Covers a robot's hatch and is the surface that the payload stands on. One person lifts it off.

Datum: centre of the top face, z up, mm.
- Rim below: outside 784 × 396, top at z -7. A foam seal lies on it.
- Four M8 knob studs go down at x ±367, y ±147. The nuts are in welded sheet, so allow 1 mm radial play. They are closed below, and the foam seal runs round each, so no rain gets in past the studs.
- The payload's M8 screws pass at x 0, y ±48 and ±144, into a bar with its top at z -5. Washers 2 thick lie on the bar. A foam ring round each washer seals the lid to the bar, whose threads are blind, so no rain gets in through these holes.
- Payload: 65 kg, 640 N.
- Screw heads on the rim's long sides stand out to y ±205. Their tops are at z -14.5, and the lid must clear them.
- Rain must drip off outside the rim. Hands touch all edges.
- 100 a year.

The lid must be light, shed rain and pass the payload on to the bar. It is 3 mm 5052 aluminium sheet, which bends well and weighs under 3 kg at this size. The washers fill the gap between its underside at z -3 and the bar at -5, so the bolted payload presses through the sheet and does not bend it.

All four edges are bent down into a skirt, 794 × 410 mm outside. It ends at z -13.5: that overlaps the rim by 6.5 mm and passes 1 mm above the screw heads. Inside, it clears the rim by 2 mm at the ends and 4 mm at the sides.

Each bend stops 6 mm short of the corner, so the four skirts fold without meeting and need no weld. The knob holes are 10 mm for the play asked, and the payload holes 9 mm. The skirt's edges are broken 0.4 mm for hands.

CAD program (build123d, mm):

```python
"""Lid. The skirt's edges are broken on the router, and the corner notches with a flap wheel."""

from build123d import *

EDGE_BREAK = 0.4  # on cut edges that a hand meets
LID_T = 3
PAYLOAD_HOLES = [(0, 96 * (k - 1.5)) for k in range(4)]
LID_X, LID_Y, LID_H = 397, 205, 13.5  # the skirt is as short as the brake can bend it
KNOBS = [(a * 367, b * 147) for a in (-1, 1) for b in (-1, 1)]
CLEAR = {3: 3.4, 4: 4.5, 6: 6.6, 8: 9, 10: 11}  # clearance holes


def outline(*points):
    """A closed outline; a point (x, y, via x, via y) is reached by an arc through the second pair."""
    with BuildSketch(mode=Mode.PRIVATE) as sketch:
        with BuildLine():
            for a, b in zip(points, points[1:] + points[:1]):
                ThreePointArc(a[:2], b[2:], b[:2]) if len(b) == 4 else Line(a[:2], b[:2])
        make_face()
    face = sketch.face()
    return face if face.normal_at().Z > 0 else -face


def strip(points, t, r):
    """The section of a bent sheet: its one face runs through the points, and the metal lies to their left."""
    face = [Vector(p) for p in points]
    ways = [(b - a).normalized() for a, b in zip(face, face[1:])]
    lefts = [Vector(-w.Y, w.X) for w in ways]
    back = [p + (m + n) * (t / (1 + m.dot(n))) for p, m, n in zip(face, lefts[:1] + lefts, lefts + lefts[-1:])]
    with BuildSketch(mode=Mode.PRIVATE) as sketch:
        add(outline(*[(p.X, p.Y) for p in face + back[::-1]]))
        for k in range(1, len(face) - 1):
            outer, inner = (face[k], back[k]) if ways[k - 1].cross(ways[k]).Z > 0 else (back[k], face[k])
            fillet(sketch.vertices().sort_by_distance(inner)[0], r)
            fillet(sketch.vertices().sort_by_distance(outer)[0], r + t)
    return sketch.face()


def lid_blank():
    """As cut and bent; its top face lies on z = 0."""
    with BuildPart() as lid:
        for plane, across, along in ((Plane.YZ, LID_Y, LID_X), (Plane.XZ, LID_X, LID_Y)):
            with BuildSketch(plane):
                add(strip([(across, -LID_H), (across, 0), (-across, 0), (-across, -LID_H)], LID_T, LID_T))
            extrude(amount=along - 2 * LID_T, both=True)
        with Locations(*KNOBS):
            Hole(CLEAR[8] / 2 + 0.5)
        with Locations(*PAYLOAD_HOLES):
            Hole(CLEAR[8] / 2)
    return lid.part


with BuildPart() as lid:
    add(lid_blank())
    skirts = [lid.faces().sort_by(axis)[end] for axis in (Axis.X, Axis.Y) for end in (0, -1)]
    notches = [edge for skirt in skirts for edge in skirt.edges().filter_by(Axis.Z)]
    chamfer([*notches, *lid.faces().group_by(Axis.Z)[0].edges()], EDGE_BREAK)

result = lid.part
```
